A heavy rod swings on a shaft that stands out from an iron ear, free at its other end. Design that shaft; a robot has two, so 2,000 a year. Datum is the ear's face. The ear is 53 mm thick at its thinnest and 136 mm across, can be bored from the face, and can be reached from behind. The rod's eye turns on two 30211 taper bearings (bore 55 mm) with a spacer between their cones. This stack runs from 16 to 73.5 mm and must be clamped endwise by a 70 mm disc with three M8 screws on a 34 mm circle. A 70 × 100 × 10 mm lip seal sits between 4 and 14 mm. The rod pulls and pushes with up to 50 kN, 44 mm from the ear, millions of times. The shaft must never work loose, yet come out for repair.

Bending at the ear's face decides the material: 50 kN × 44 mm = 2.2 kN m, which puts 135 MPa into a 55 mm section. Since the load reverses for years, I use 42CrMo4, turned from bar, quenched and tempered, then ground where bearings, seal and ear touch it.

The root is 55.06 mm across for a press fit and 36 mm deep. That leaves a floor in the 53 mm ear for an M16 screw from behind, which draws the pin in and keeps it there. Its thread is 26 mm deep in the root's end.

A 70 mm collar fills the first 16 mm. It seats on the ear, gives the seal its running surface and is the stop for the inner cone. Its edge has a 1.5 mm chamfer so that the seal's lip slides on undamaged. The journal is 54.98 mm, a sliding fit, because the cones are clamped. It ends at 72.5 mm, 1 mm short of the stack, so the disc presses on the cone and not on the pin. The three M8 threads for the disc also take a puller.

Both inner corners at the collar are rounded. At the ear's face a sharp corner would raise the 135 MPa about fourfold, to over 500 MPa, and this steel endures some 350 MPa. A 2 mm radius brings the peak down to about 285 MPa. I ask the ear's designer for a 2.5 mm chamfer at the mouth of the bore, since one under 2 mm would hold the collar off the ear. The corner between collar and journal has a 1.5 mm radius, which the cone's own 2 mm corner clears.

The part in CadQuery (millimetres):

```python
"""Drive pin."""

import cadquery as cq

# Two taper bearings, back to back on an overhung pin. Lengths count from the face of the ear that holds the pin.
PRESS = 0.06  # a pressed shaft over its bore, H7/s6
PUSH = 0.02  # a journal or stub under its bore, g6, where screws clamp it
LEAD = 0.8
PITCH = {8: 1.25, 16: 2}
bore, width = 55, 22.75  # ISO 355 taper roller bearing 30211
EYE_GAP, SEAL_ROOM = 4, 2
EYE_SHOULDER = 12  # between the cups' backs: the bearings' load centres lie 54 mm apart
PIN_SCREW = 16
ROOT_FILLET, JOURNAL_FILLET = 2, 1.5  # the collar's inner corners; a 2.5 chamfer in the ear's bore clears the first, the cone's 2 mm corner the second
seal_d, seal_w = 70, 10
keeper_screw, keeper_r = 8, 17
root = 36

collar = EYE_GAP + seal_w + SEAL_ROOM
inner_cup = collar + width
outer_cup = inner_cup + EYE_SHOULDER
clamp_at = outer_cup + width
end = clamp_at - 1  # the pin ends just inside the outer cone, so that the keeper clamps both cones and their spacer against the collar

root_r = (bore + PRESS) / 2
collar_r = seal_d / 2
journal_r = (bore - PUSH) / 2


def tapped(d, thread):
    """Blind tapped holes, drilled three pitches deeper."""
    depth = thread + 3 * PITCH[d]
    r = d / 2
    core = round(d - PITCH[d] + 0.01, 1) / 2
    return (
        cq.Workplane("XZ")
        .polyline([(0, 0), (r, 0), (r, -thread), (core, -thread), (core, -depth), (0, -depth - 0.6 * core)])
        .close()
        .revolve(360, (0, 0, 0), (0, 1, 0))
    )


pin_hole = tapped(PIN_SCREW, 26).rotate((0, 0, 0), (1, 0, 0), 180).translate((0, 0, -root))

keeper_thread = tapped(keeper_screw, 2 * keeper_screw + 2).val()
keeper_threads = (
    cq.Workplane("XY", origin=(0, 0, end))
    .polarArray(keeper_r, 60, 360, 3)
    .eachpoint(lambda loc: keeper_thread.moved(loc), useLocalCoordinates=True)
)

pin = (
    cq.Workplane("XZ")
    .moveTo(0, -root)
    .lineTo(root_r - LEAD, -root)
    .lineTo(root_r, -root + LEAD)
    .lineTo(root_r, -ROOT_FILLET)
    .tangentArcPoint((root_r + ROOT_FILLET, 0), relative=False)
    .lineTo(collar_r - LEAD, 0)
    .lineTo(collar_r, LEAD)
    .lineTo(collar_r, collar - 1.5)
    .lineTo(collar_r - 1.5, collar)
    .lineTo(journal_r + JOURNAL_FILLET, collar)
    .tangentArcPoint((journal_r, collar + JOURNAL_FILLET), relative=False)
    .lineTo(journal_r, end - LEAD)
    .lineTo(journal_r - LEAD, end)
    .lineTo(0, end)
    .close()
    .revolve(360, (0, 0, 0), (0, 1, 0))
    .cut(pin_hole)
    .cut(keeper_threads)
)

result = pin
```
